The surgeon guides a robot-held bone saw by this handle, with the thumb on a trigger in its top. It also houses the rear of the saw's motor.

- Datum: the face of the saw body on which the handle stands. It is the floor of a round recess, 34.6 mm across and up to 6.5 mm deep.
- The body has an M30 x 1 thread, 12 mm deep overall, that starts with a plain sealing bore of 30.9 mm, 3 mm long.
- The motor is 22 mm across and rises 56 mm above the face. Three thin wires pass beside it.
- A cap closes the top. It has an M27 x 1 male thread, 10 mm long, with an O-ring of 1.5 mm cord under its head.
- The trigger reaches 16 mm below the cap's seat and needs some 40 mm of slack wire beneath it.
- A gloved hand must fit; push at the top 30 N.
- Steam at 134 °C, many times. Make 100 a year.

A plain turned tube does everything here: grip, motor housing and sealed wire duct. 6061 is light in the hand, and anodising protects it in the steriliser.

The grip is 34 mm across and 118 mm long. That length holds 56 mm of motor and 16 mm of trigger, and leaves 46 mm for the wire's slack. The bore is 26 mm, so the wires have 2 mm beside the motor.

Both ends screw in, which needs no loose fasteners. The lower end has the male M30 x 1 thread. Its relief groove, 2.15 mm wide, doubles as the seat of an O-ring that seals in the body's plain bore. The upper end has the M27 x 1 female thread, with a plain 27.9 mm bore ahead of it for the cap's O-ring.

Round its foot the handle leaves a gap of 0.3 mm in the body's recess, up to 6.5 mm deep and outside the O-ring, where blood would lodge and no brush reaches. A neutral-cure silicone sealant that stands the steriliser fills it flush: a bead goes round the foot as the handle is screwed home, and the excess is wiped off. Friction alone wouldn't keep a twisting hand or the saw's vibration from undoing the threads, and one turn lifts the O-ring 1 mm, to the mouth of its bore. So both threads get a low-strength threadlocker rated for 150 °C, with the activator that anodised aluminium calls for. A strap wrench still undoes them for repair; the silicone is then renewed.

The relief groove leaves the thinnest wall, 1.3 mm. A 30 N push at the top bends it with 30 x 120 / 728 = 5 MPa, so the wall is ample.

The part in build123d (millimetres):

```python
"""Saw handle. Z points down into the saw body, whose face lies at z = -28; the handle's top is at z = -146."""

from build123d import *

LEAD = 0.4  # lead-in chamfer
GLAND = 1.15
GROOVE = 2.15
SAW_BORE = 13
BODY_TOP = -28
HANDLE_RADIUS = 17  # silicone sealant fills the gap of 0.3 round the foot
HANDLE_END = -146
HANDLE_THREAD = 30  # this thread and the cap's get threadlocker
CAP_THREAD = 27
THREAD_LENGTH = 10
THREAD_RELIEF, SEAL_LAND = 0.7, 3  # an O-ring lies in each thread's relief


def half_section(corners):
    """A sketch through corners (radius, z); a third number chamfers that corner."""
    points = []
    for before, corner, after in zip([corners[-1], *corners], corners, [*corners[1:], corners[0]]):
        here = Vector(corner[:2])
        points += [here + (Vector(other[:2]) - here).normalized() * corner[2] for other in (before, after)] if corner[2:] else [here]
    return Plane.XZ * Face(Wire.make_polygon(points))


def turned(*corners, at=(Pos(),), mode=Mode.ADD):
    """Revolves a half section about Z, once at each place."""
    body = revolve(half_section(corners), Axis.Z, mode=Mode.PRIVATE)
    with Locations(*at):
        add(body, mode=mode)


def ring(inner, outer, z0, z1, **words):
    turned((inner, z0), (outer, z0), (outer, z1), (inner, z1), **words)


def seal_land(thread):
    """Radius of the plain bore ahead of a thread, on which its O-ring seals."""
    return thread / 2 - THREAD_RELIEF + GLAND


land, male, female, tip = seal_land(CAP_THREAD), HANDLE_THREAD / 2, CAP_THREAD / 2, BODY_TOP + THREAD_LENGTH
with BuildPart() as handle:
    turned((land, HANDLE_END, LEAD), (HANDLE_RADIUS, HANDLE_END), (HANDLE_RADIUS, BODY_TOP), (male, BODY_TOP), (male, tip, 0.7), (SAW_BORE, tip),
           (SAW_BORE, HANDLE_END + THREAD_LENGTH + 2), (female, HANDLE_END + THREAD_LENGTH + 2), (female, HANDLE_END + SEAL_LAND), (land, HANDLE_END + SEAL_LAND))
    ring(male - THREAD_RELIEF, male, BODY_TOP, BODY_TOP + GROOVE, mode=Mode.SUBTRACT)

result = handle.part
```
